Four of these stand between a transformer's two feet and the beams that clamp its lower yoke. Each stays on its foot for good, and a beam is bolted down on it.

In mm, with x from the foot's centreline, y from the core's mid-plane and z from the floor:

- Foot: steel channel with its top at z 72, flat from x −38 to 38.
- Beam: underside at z 146, from y 145 to 205. Its flange is 10 thick, and its web fills y 145 to 155.
- Two M12 × 30 bolts come down through the flange at x ±18, y 180, on spring washers 29 across and 3 thick.
- A sheet shelf surrounds the part with a notch from x −43 to 43, out to y 213.
- Load: at most a quarter of 2,830 kg, or 6.9 kN, downward.
- It also bonds beam to foot for earthing.
- 1,200 a year.

The part is a short column with two threads in its head. A solid S235 block gives the threads full depth and welds straight to the foot, so I saw it from bar and drill it from one end. Strength isn't the issue: 6,900 N on 70 × 60 mm, less the two 12 mm holes, is 1.7 MPa.

The height of 74 mm is the distance from foot to beam. The 70 mm width stays on the foot's flat, with 3 mm at each side before the bends begin, and holds both 29 mm washers within its outline. The 60 mm depth supports the beam's flange from back to tip.

The holes lie 5 mm outside the block's middle. That moves the washers 10.5 mm clear of the beam's web, where centred holes would leave 5.5 mm.

The bolts reach 30 − 3 − 10 = 17 mm into the block. The threads are 24 mm deep, so a bolt can't bottom before it clamps.

CAD program (build123d, mm):

```python
"""Pedestal. The origin is the middle of its head, at the brief's x 0, y 175, z 146; here y points toward the core, against the brief's y."""

from functools import cache
from math import radians, tan
from build123d import *

THREAD_PITCH = {3: 0.5, 4: 0.7, 5: 0.8, 6: 1, 8: 1.25, 10: 1.5, 12: 1.75, 16: 2}
DRILL_POINT = 118
PEDESTAL_M = 12
CLAMP_H = 140
CLAMP_W = 60
WEB_IN = 145
FLANGE_Y = 180
LOWER_Z = 216
LOWER_0 = LOWER_Z - CLAMP_H / 2
FOOT_TOP = 72
PEDESTAL_W, PEDESTAL_BOLT_X, PEDESTAL_THREAD = 70, 18, 24
UNDER = (Align.CENTER, Align.CENTER, Align.MAX)
UP = (0, 0, 1)
RIGHT = (1, 0, 0)
REAR = (0, 1, 0)
SIDES = (-1, 1)


def facing(point, way):
    """A place whose z points along way."""
    return Location(Plane(point, x_dir=REAR if way[0] else RIGHT, z_dir=way))


def drill(points, way, d, depth):
    """Holes in the piece being built, from points on a face that looks along way."""
    with Locations(*[facing(p, way) for p in points]):
        Cylinder(d / 2, depth, align=UNDER, mode=Mode.SUBTRACT)


def core_drill(d):
    return round(d - THREAD_PITCH[d] + 0.01, 1)


def point_length(d):
    return d / 2 / tan(radians(DRILL_POINT / 2))


def drill_blind(points, way, d, depth):
    """Holes that end in the drill's point, under their depth."""
    drill(points, way, d, depth)
    with Locations(*[facing(p, way) * Pos(0, 0, -depth) for p in points]):
        Cone(0, d / 2, point_length(d), align=UNDER, mode=Mode.SUBTRACT)


def tap_blind(points, way, d, thread):
    """Blind tapped holes in the piece being built; the drill goes two pitches deeper."""
    drill(points, way, d, thread)
    drill_blind(points, way, core_drill(d), thread + 2 * THREAD_PITCH[d])


@cache
def make_pedestal():
    with BuildPart() as pedestal:
        Box(PEDESTAL_W, CLAMP_W, LOWER_0 - FOOT_TOP, align=UNDER)
        tap_blind([(s * PEDESTAL_BOLT_X, WEB_IN + CLAMP_W / 2 - FLANGE_Y, 0) for s in SIDES], UP, PEDESTAL_M, PEDESTAL_THREAD)
    return pedestal.part


result = make_pedestal()
```
